A weather cover for a short aerial is open at the top and needs a lid.

- The cover is a white ASA tube, 78 mm outside and 74 mm inside.
- The aerial inside it is a metal tube of 66 mm, which ends 10 mm below the cover's rim. The lid must not touch it.
- It must let radio waves of 100 to 400 MHz through.
- Rain, sun and frost; it is not opened again.
- A sideways knock of 100 N can land on it.
- Only 60 are needed a year.

Radio waves rule out metal, and the cap should age and expand like the tube it closes. So it is white ASA as well, bonded in. For 60 pieces a year it is turned from a slice of rod; a mould would not pay.

The top is a disc of 78 mm, flush with the tube and 3 mm thick, so the joint faces sideways and not up into the rain. Below it a 73.7 mm spigot goes 6 mm into the tube. This leaves 0.15 mm all round for the adhesive, and 4 mm to the aerial's end.

The spigot's bond covers π × 73.7 × 6 = 1,390 mm², so the knock shears it by less than 0.1 MPa. The spigot is left solid, which saves a boring cut. Both outer edges are chamfered by 0.5 mm: the lower one leads into the tube, and the upper one takes off the sharp rim.

The model, in OpenSCAD:

```openscad
// Radome cap.

$fn = 192;

LEAD = 0.5;  // lead-in chamfer of bores and spigots
SPIGOT_PLAY = 0.3;  // on the diameter, for the adhesive
RADOME_D = 78;
CAP_T = 3;
RADOME_WALL = 2;
CAP_SPIGOT = 6;
RADOME_SPIGOT_D = RADOME_D - 2 * RADOME_WALL - SPIGOT_PLAY;

module cap() {
    rotate_extrude()
        polygon([
            [0, -CAP_SPIGOT],
            [RADOME_SPIGOT_D / 2 - LEAD, -CAP_SPIGOT],
            [RADOME_SPIGOT_D / 2, -CAP_SPIGOT + LEAD],
            [RADOME_SPIGOT_D / 2, 0],
            [RADOME_D / 2, 0],
            [RADOME_D / 2, CAP_T - LEAD],
            [RADOME_D / 2 - LEAD, CAP_T],
            [0, CAP_T]
        ]);
}

cap();
```
